A flux-jetting solenoid valve needs a part that closes the top of its tubular shell, leads magnetic flux from shell to armature, and centres the liquid cartridge. Zero is the shell's upper end face, up is positive.

- **Shell:** 430 steel, 5.6 mm bore, 6.2 mm outside. Valves stand at 6.35 mm pitch.
- **Coil:** its end face is at −6.7.
- **Cartridge:** a 2.3 mm tube, inserted from above. Its 3.3 mm flange rests at −2.4. A weld bead under it needs 0.2 mm of height and 2.8 mm of width. A second bead, lower on the tube, must pass through.
- **Armature:** 1.96 mm across inside the tube, top at −4.54.
- **Outlet coupling:** its 3.15 mm PEEK neck ends at −1.65 and passes 42 N mm of tightening torque to this part. Stay below +1.35, where the coupling widens.

Indoors, 10 to 60 °C, isopropanol splashes; 3,000 a year.

The part is turned from 430 stainless, which conducts flux, resists the liquid and welds to the shell.

The 5.57 mm spigot reaches 6.7 mm down to the coil and surrounds the armature's last 2.2 mm. It slips into the shell with 0.015 mm a side, since a press fit could yield the 0.3 mm wall; a 0.3 mm chamfer leads it in. The 6.2 mm head sits on the shell's end, where a laser seam joins them. Above a 0.2 mm rim the head slopes inward.

The 2.45 mm bore leaves 0.075 mm a side round the cartridge tube, so its lower weld bead passes. A 3.35 mm recess, 2.9 mm deep, centres the flange. Below its floor a 2.95 mm relief, 0.25 mm deep, takes the other bead.

The recess also holds 2.15 mm of the coupling's neck in epoxy. On the neck, 42 N mm gives 42 / (2π × 1.575² × 2.15) = 1.3 MPa.

The model, in build123d:

```python
"""Flux bush. Caps the shell and leads the flux to the armature; its recess centres the cartridge and the outlet coupling.

Here z = 0 is the spigot's lower end, 6.7 below the shell's upper end face; up is positive.
"""

from build123d import *

SHELL_D = 6.2
CAP_T, CAP_SLOPE_W, CAP_SLOPE_H = 0.5, 0.9, 0.3  # the bush's head is the sloping shoulder of the body
YOKE_D = 5.57
BUSH_LEAD_IN = 0.3
BUSH_L, RECESS_D, RECESS_DEPTH = 7.2, 3.35, 2.9
YOKE_BORE, WELD_ROOM = 2.45, 0.25  # the cartridge's lower weld bead passes the bore, the one under its flange lies in a relief
UP = (Align.CENTER, Align.CENTER, Align.MIN)


def rims(part, d, *heights):
    """The round edges of diameter d at these heights."""
    return [edge for edge in part.edges().filter_by(GeomType.CIRCLE)
            if abs(edge.radius - d / 2) < 1e-4 and any(abs(edge.arc_center.Z - z) < 1e-4 for z in heights)]


with BuildPart() as bush:
    Cylinder(YOKE_D / 2, BUSH_L - CAP_T, align=UP)
    chamfer(rims(bush, YOKE_D, 0), BUSH_LEAD_IN)
    with Locations((0, 0, BUSH_L - CAP_T)):
        Cylinder(SHELL_D / 2, CAP_T - CAP_SLOPE_H, align=UP)
    with Locations((0, 0, BUSH_L - CAP_SLOPE_H)):
        Cone(SHELL_D / 2, SHELL_D / 2 - CAP_SLOPE_W, CAP_SLOPE_H, align=UP)
    with Locations((0, 0, BUSH_L)):
        CounterBoreHole(YOKE_BORE / 2, RECESS_D / 2, RECESS_DEPTH)
        Hole(YOKE_BORE / 2 + WELD_ROOM, RECESS_DEPTH + WELD_ROOM)

result = bush.part
```
